When a robotic mower drives into its dock, a sprung pin on each side meets a contact on the nose. This is that contact. Datum: the rear of two fixing holes in the nose's flat underside; x forward, z up.

- Fixing holes: 3.4 mm, at x = 0 and 7.5. The charging lead joins inside the nose at the rear one.
- The nose's front skin reaches x = 22.1 above the underside.
- The pin comes from the front, 6 mm above the underside, and presses with 10 N. Height varies by ±3 mm as the axle rocks.
- 8 A at 29.4 V for over an hour at a time, daily.
- Rain, wet grass and fertiliser.
- Two per mower, 20,000 a year.

An L of sheet metal does the whole job: one leg lies flat under the nose, the other stands up in front of it. I stamp it from 1 mm phosphor bronze C510 in a progressive die, which the volume pays for, and plate it with nickel against corrosion. Brass is the wrong metal beside fertiliser: ammonia cracks it where forming has left it under stress, here at the bend and round the pressed-in studs, and nickel keeps ammonia out only while it has no pore, scratch or bare edge. Phosphor bronze resists this cracking and still hardly warms at 8 A. I order it annealed: half-hard, at about 78 HRB, it is too hard for stainless clinch studs, which want sheet of 70 HRB at most.

It is 9 mm wide. Beside a hole 6 mm² remain, so 8 A makes 1.3 A/mm² and hardly warms it. The upright leg ends 11 mm above the underside and is flat from 2 mm up, so the pin always lands on a flat face. That face stands at x = 23.7, which leaves about 0.6 mm to the skin behind.

The pin's push bends the strip by 10 N × 6.5 mm, or 43 MPa, a third of the annealed bronze's yield of about 130 MPa. At the highest landing it is about 63 MPa, or half. The bend has a 2 mm inside radius so that bronze and plating don't crack in forming. Two 3 mm holes take clinch studs, which leave no loose screw heads under the nose.

The part in build123d (millimetres):

```python
"""Charging contact. x counts from the mower's rear axle, so the rear fixing hole, the brief's datum, is at x = 406.5; z = 0 is the nose's underside."""

import math
from functools import cache
from build123d import *

CONTACT_W = 9
CONTACT_T = 1  # phosphor bronze C510, annealed, nickel-plated
CONTACT_HOLES = (406.5, 414)
CONTACT_X = 430.2
CONTACT_H = 11
CUT_OUT = Mode.SUBTRACT


def tan(degrees):
    return math.tan(math.radians(degrees))


def turned(*profile):
    """A solid of revolution about z through (radius, height)."""
    return Solid.revolve(Face(Wire.make_polygon([(r, 0, z) for r, z in profile])), 360, Axis.Z)


def peg(d, z0, z1, at=(0, 0), draft=0.6):
    """A round boss or core pin, d across at z0, that narrows toward z1."""
    return Pos(*at) * turned((0, z0), (d / 2, z0), (d / 2 - abs(z1 - z0) * tan(draft), z1), (0, z1))


def hole(d, z0, z1, at=(0, 0)):
    return peg(d, z0, z1, at, 0)


CONTACT_BEND, CONTACT_TAIL, STUD_D = 2, CONTACT_HOLES[0] - 5, 3


@cache
def make_contact():
    with BuildPart() as contact:
        with BuildSketch(Plane.XZ):
            with BuildLine():
                FilletPolyline((CONTACT_TAIL, -CONTACT_T / 2), (CONTACT_X - CONTACT_T / 2, -CONTACT_T / 2), (CONTACT_X - CONTACT_T / 2, CONTACT_H), radius=CONTACT_BEND + CONTACT_T / 2)
            trace(line_width=CONTACT_T)
        extrude(amount=CONTACT_W / 2, both=True)
        add([hole(STUD_D, -2, 1, (x, 0)) for x in CONTACT_HOLES], mode=CUT_OUT)  # for M3 clinch studs
    return contact.part


result = make_contact()
```
